- Purpose: keep the light of each LED in its own field, in a display with two digits, three timer marks and a four-bar battery gauge.
- It sits under a milky plate, 110 x 24 mm. From that plate's underside to the top of the circuit board there are 8.9 mm, and the part must not press on the board.
- Fields, from the plate's centre: digits at x = −46.5 and −28, with segments 2.2 mm wide on centre lines 10.4 x 18.8 mm and tips 1.3 mm apart; timer marks 9 x 2 mm at x = 19, y = −9, 0 and 9; bars 3.8 x 9 mm from x = 33.5 at 5.6 mm pitch, the last with a 1.5 x 3 mm tip on its right.
- One LED lies on the board under each field.
- No load beyond its own weight; 10,000 a year.

Each field gets its own shaft from the board to the milky plate. Black ABS blocks the light even in thin walls, and a mould forms all 21 shafts at once.

The part is 8.6 mm high, which leaves 0.3 mm over the board, so closing the housing cannot load the solder joints. A top plate of 110 × 24 × 1.2 mm joins the groups and gives a broad face to fix to the plate above.

Round the segments and timer marks the walls are about 1.2 mm, close to the 1.3 mm that the digit tips leave between them. Between the battery bars 1.8 mm remain.

The middle of each digit would be a thick lump that sinks as it cools. Two hollows from below, 5.8 × 4.8 mm, bring it down to the same wall. With a plain square outline, the four outer corners of each digit's block would be lumps about 3.3 mm thick, which sink too. So would the middles of its two long sides, about 2.7 mm thick, and the battery block to the right of the last bar, 2.5 mm thick above and below the tip. All these are cut back below the top plate, which leaves walls of about 1.2 mm there, and no more than about 1.8 mm where walls meet: the digits' corners by a bevel of 3.8 mm, their sides by an upright V-notch 3 mm wide and 1.5 mm deep, and the battery block's two right-hand corners by a step of 1.3 mm in x and 3 mm in y. Shafts and outer walls have half a degree of draft so that the part leaves the core.

The part in build123d (millimetres):

```python
"""Light mask. A plate with a cell under each lit field.

The plate's centre lies at x = 0, y = 30; z runs up from the cells' lower ends, 0.3 over the circuit board.
"""

from build123d import *

DRAFT = 1
SIDES = (1, -1)
BOX_H = 63
FACE_T = 1.4
FACE_Z = BOX_H - FACE_T
DIGITS_X, DISPLAY_Y, DIGIT_W, DIGIT_H, SEGMENT_W = (-46.5, -28), 30, 10.4, 18.8, 2.2
BARS_X, BAR_PITCH, BAR_SIZE, BAR_TIP = 33.5, 5.6, (3.8, 9), (2, 3)
TIMER_X, TIMER_PITCH, TIMER_SIZE = 19, 9, (9, 2)
MASK_X, MASK_L, MASK_W, MASK_T, GUIDE_PLATE_T = 0, 110, 24, 1.2, 1.2
PCB_TOP = 51.5


def at_z(z, sketch):
    return Pos(0, 0, z) * sketch


def block(length, width, height, draft=DRAFT):
    """A drafted rib or block that stands on its wide end; a negative height hangs."""
    with BuildPart() as rib:
        with BuildSketch():
            Rectangle(length, width)
        extrude(amount=height, taper=draft)
    return rib.part


def mask_outline(more=0):
    with BuildSketch() as sketch:
        with Locations((MASK_X, DISPLAY_Y)):
            RectangleRounded(MASK_L + 2 * more, MASK_W + 2 * more, 1 + more)
    return sketch.sketch


def digit_segments(x):
    """Places and angles of the segments a to g."""
    w, h = DIGIT_W / 2, DIGIT_H / 2
    spots = [(0, h, 0), (w, h / 2, 90), (w, -h / 2, 90), (0, -h, 0), (-w, -h / 2, 90), (-w, h / 2, 90), (0, 0, 0)]
    return [(x + a, DISPLAY_Y + b, turn) for a, b, turn in spots]


BARS = [(BARS_X + k * BAR_PITCH, DISPLAY_Y, 90) for k in range(4)]
TIMERS = [(TIMER_X, DISPLAY_Y + k * TIMER_PITCH, 0) for k in (-1, 0, 1)]


def windows(less=0):
    """The lit fields of the display."""
    with BuildSketch() as sketch:
        for x, y, turn in [segment for digit in DIGITS_X for segment in digit_segments(digit)]:
            tip, w = (DIGIT_H / 2 if turn else DIGIT_W) / 2 - 0.9 - less, SEGMENT_W / 2 - less
            with Locations(Pos(x, y) * Rot(0, 0, turn)):
                Polygon((tip, 0), (tip - w, w), (w - tip, w), (-tip, 0), (w - tip, -w), (tip - w, -w), align=None)
        for fields, size in ((BARS, BAR_SIZE), (TIMERS, TIMER_SIZE), ([(BARS[-1][0] + BAR_SIZE[0] / 2 + 0.5, DISPLAY_Y)], BAR_TIP)):
            with Locations(*[field[:2] for field in fields]):
                Rectangle(size[0] - 2 * less, size[1] - 2 * less)
    return sketch.sketch


MASK_GAP = 0.3  # over the board
MASK_H = FACE_Z - GUIDE_PLATE_T - PCB_TOP - MASK_GAP
CORNER_CUT, SIDE_CUT, BARS_CUT = 3.8, 1.5, (1.3, 3)  # bevel and V-notch of the digits' blocks, step (x, y) of the battery block

with BuildPart() as mask:
    extrude(at_z(MASK_H, mask_outline()), -MASK_T)
    with Locations(*[(x, DISPLAY_Y, MASK_H) for x in DIGITS_X]):
        add(block(DIGIT_W + SEGMENT_W + 2.4, DIGIT_H + SEGMENT_W + 2.4, -MASK_H, 0.5))
    with Locations(*[(x, DISPLAY_Y + s * DIGIT_H / 4, 0) for x in DIGITS_X for s in SIDES]):
        add(block(DIGIT_W - SEGMENT_W - 2.4, DIGIT_H / 2 - SEGMENT_W - 2.4, MASK_H - MASK_T, 0.5), mode=Mode.SUBTRACT)
    with Locations((BARS_X + 1.5 * BAR_PITCH + 0.6, DISPLAY_Y, MASK_H)):
        add(block(3 * BAR_PITCH + BAR_SIZE[0] + 3.8, BAR_SIZE[1] + 2.4, -MASK_H, 0.5))
    with Locations(*[(x, y, MASK_H) for x, y, _ in TIMERS]):
        add(block(TIMER_SIZE[0] + 2.4, TIMER_SIZE[1] + 2.4, -MASK_H, 0.5))
    # below the plate the blocks are cut back wherever they would be lumps that sink
    for x in DIGITS_X:
        for cut, ends in ((CORNER_CUT, SIDES), (SIDE_CUT, (0,))):  # a square on its corner cuts the bevels and the notches
            with Locations(*[Pos(x + a * (DIGIT_W + SEGMENT_W + 2.4) / 2, DISPLAY_Y + b * (DIGIT_H + SEGMENT_W + 2.4) / 2) * Rot(0, 0, 45) for a in SIDES for b in ends]):
                add(block(cut * 2 ** 0.5, cut * 2 ** 0.5, MASK_H - MASK_T, 0.5), mode=Mode.SUBTRACT)
    with Locations(*[(BARS[-1][0] + BAR_SIZE[0] / 2 + 2.5, DISPLAY_Y + s * (BAR_SIZE[1] + 2.4) / 2, 0) for s in SIDES]):
        add(block(2 * BARS_CUT[0], 2 * BARS_CUT[1], MASK_H - MASK_T, 0.5), mode=Mode.SUBTRACT)
    extrude(windows(), MASK_H, taper=0.5, mode=Mode.SUBTRACT)

result = mask.part
```
